Upper left side of a hall tree: it stands on a chest and carries a coat-hook back and a shelf. Measure y forwards from the rear edge and z up from the foot, in mm.

- Chest end below, 16 thick: bolt heads 24 up at y 60 and 166, dowels 23 up at y 28 and 134. The shop's cams are 15 across and 12.5 high.
- Shelf at z 1383, 204 deep: dowels 23 down at y 40 and 168, a screw 24 down at y 120. Its front needs support.
- Back frame against the inner face, centred at y 12: cam bolts at z 132, 702 and 1262, dowels 12 long at z 100, 670 and 1230.
- The seat lid turns about a pin at y 54, z 15.5, and opens to 59°. Its ears pass in front of this panel and start 143 from the pin.
- Half of a sitter's lean: 100 N backwards at z 346.
- Both faces show.
- 6,000 a year, in a carton 450 wide.

The lid's ears decide the outline. The foot is an arc of 140 mm about the hinge pin, so they pass it with 3 mm to spare. Above it the front edge is straight at y 124, or 70 mm ahead of the pin. At 59° the ears' edge is still about 74 mm ahead.

The foot reaches y 194, which gives the front bolt a long lever. The lean makes 100 × 346 = 34.6 N m, so that bolt takes at most 34.6/0.166, about 210 N. At the top a curved bracket, 200 mm deep, carries the shelf nearly to its front.

One 16 mm MDF board, routed and painted, includes both curves, so nothing has to be fixed on. The corners where the curves meet the straight edge are rounded to 5 mm, and both faces are eased. Two cam bores open on the inner face. Holes for the back frame stop at 12.5 mm, so the outside stays plain.

CAD program (OpenSCAD, mm):

```openscad
/*
Left side, lying on its inner face: x runs forwards from the rear edge, y up from the foot, z to the outside.

Constants with _Y or _Z in their names are places in the whole hall tree:
y is 0 at the rear edge and negative forwards, and z is up from the floor.
*/

$fn = 96;
ARC_STEPS = 32;                     // facets along each arc of the outline
EASE_STEP = 15;                     // degrees per facet across an eased edge
eps = 0.01;

T = 16;                             // painted MDF
EASE = 1.5;                         // radius on the edges that show
CORNER_R = 5;                       // routed inside corners
HEIGHT = 1797;
SEAT_H = 414;
BACK_IN = 4;                        // the backs stand in from the sides' rear edges
RIM_Z = SEAT_H - T;
PIVOT_Y = -54;
PIVOT_Z = SEAT_H - 0.5;
SIDE_D = 124;
FOOT_R = 140;
BRACKET_D = 200;
BRACKET_R = 100;
BRACKET_DROP = 33;
TOP_Z = HEIGHT - T;
CAM_D = 15;
CAM_SET = 24;
BORE_DEEP = 12.7;
BOLT_HOLE = 8;
BOLT_PILOT = 5;
DOWEL_D = 6;
DOWEL_L = 35;
DOWEL_IN = 12;
SHALLOW = DOWEL_IN + 0.5;           // holes for a dowel's two ends
DEEP = DOWEL_L - DOWEL_IN + 1;
PILOT = [[3, 2.1], [3.5, 2.5], [4, 2.8]];
BOARD_SCREW = [3.5, 40];
SYSTEM = 32;                        // the boring machine's pitch, between a dowel and its cam
SIDE_TIE_YS = [-60, -166];
SHELF_DOWEL_YS = [-40, -168];
SHELF_SCREW_Y = -120;
STILE_CAM_ZS = [530, 1100, 1660];

FRAME_Y = -BACK_IN - T / 2;
top = TOP_Z - RIM_Z;

STILE_CAMS = [for (z = STILE_CAM_ZS) [-FRAME_Y, z - RIM_Z]];
SIDE_TIES = [for (y = SIDE_TIE_YS) [-y, 0]];
SIDE_DOWELS = [for (p = SIDE_TIES) [p[0] - SYSTEM, 0]];
STILE_DOWELS = [for (p = STILE_CAMS) [p[0], p[1] - SYSTEM]];
SHELF_DOWELS = [for (y = SHELF_DOWEL_YS) [-y, 0]];
SHELF_SCREWS = [[-SHELF_SCREW_Y, 0]];

hinge = [-PIVOT_Y, PIVOT_Z - RIM_Z];
foot = [hinge[0] + FOOT_R, hinge[1]];  // the foot is an arc about the hinge, so the lid's ears pass it
bracket_center = [BRACKET_D - BRACKET_R, top - BRACKET_DROP];

// Centres of the routed corners, and the angles where the big arcs run into them
corner_x = SIDE_D + CORNER_R;
foot_angle = acos((corner_x - hinge[0]) / (FOOT_R + CORNER_R));
bracket_angle = -acos((corner_x - bracket_center[0]) / (BRACKET_R + CORNER_R));
low_corner = [corner_x, hinge[1] + (FOOT_R + CORNER_R) * sin(foot_angle)];
high_corner = [corner_x, bracket_center[1] + (BRACKET_R + CORNER_R) * sin(bracket_angle)];

// first = 1 leaves out the point shared with the arc before
function arc(center, radius, from, to, first = 0) = [
    for (i = [first:ARC_STEPS])
        let (a = from + (to - from) * i / ARC_STEPS)
        center + radius * [cos(a), sin(a)]
];

// The side's outline, drawn in by d all round
function outline(d) = concat(
    arc(hinge, FOOT_R - d, 0, foot_angle),
    arc(low_corner, CORNER_R + d, foot_angle + 180, 180, first = 1),
    arc(high_corner, CORNER_R + d, 180, bracket_angle + 180),
    arc(bracket_center, BRACKET_R - d, bracket_angle, 0, first = 1),
    [
        [BRACKET_D - d, top - d],
        [d, top - d],
        [d, d],
        [foot[0] - d, d]
    ]
);

module board() {
    // Inset and height of each ring, round the lower edge and then the upper
    rings = [
        for (a = [0:EASE_STEP:90]) [EASE * (1 - sin(a)), EASE * (1 - cos(a))],
        for (a = [90:-EASE_STEP:0]) [EASE * (1 - sin(a)), T - EASE * (1 - cos(a))]
    ];
    n = len(outline(0));
    last = len(rings) - 1;

    polyhedron(
        points = [for (ring = rings) for (p = outline(ring[0])) [p[0], p[1], ring[1]]],
        faces = concat(
            [[for (j = [0:n - 1]) j]],
            [[for (j = [n - 1:-1:0]) last * n + j]],
            [
                for (i = [0:last - 1])
                    for (j = [0:n - 1])
                        let (a = i * n + j, b = i * n + (j + 1) % n)
                        for (face = [[a, a + n, b + n], [a, b + n, b]]) face
            ]
        ),
        convexity = 4
    );
}

// Each plane's normal points into the board
module inner_face() {
    children();
}

module bottom_edge() {
    translate([0, 0, T / 2]) rotate([-90, 0, 0]) children();
}

module top_edge() {
    translate([0, top, T / 2]) rotate([90, 0, 0]) children();
}

module holes(points, d, depth) {
    for (p = points)
        translate([p[0], p[1], -eps])
            cylinder(d = d, h = depth + eps);
}

difference() {
    board();

    inner_face() holes([for (p = SIDE_TIES) [p[0], CAM_SET]], CAM_D, BORE_DEEP);
    bottom_edge() holes(SIDE_TIES, BOLT_HOLE, CAM_SET - 4);
    inner_face() holes(STILE_CAMS, BOLT_PILOT, SHALLOW);
    inner_face() holes(STILE_DOWELS, DOWEL_D, SHALLOW);
    bottom_edge() holes(SIDE_DOWELS, DOWEL_D, DEEP);
    top_edge() holes(SHELF_DOWELS, DOWEL_D, DEEP);
    // the screws pass through the shelf first
    top_edge() holes(SHELF_SCREWS, lookup(BOARD_SCREW[0], PILOT), BOARD_SCREW[1] + 0.5 - T);
}
```
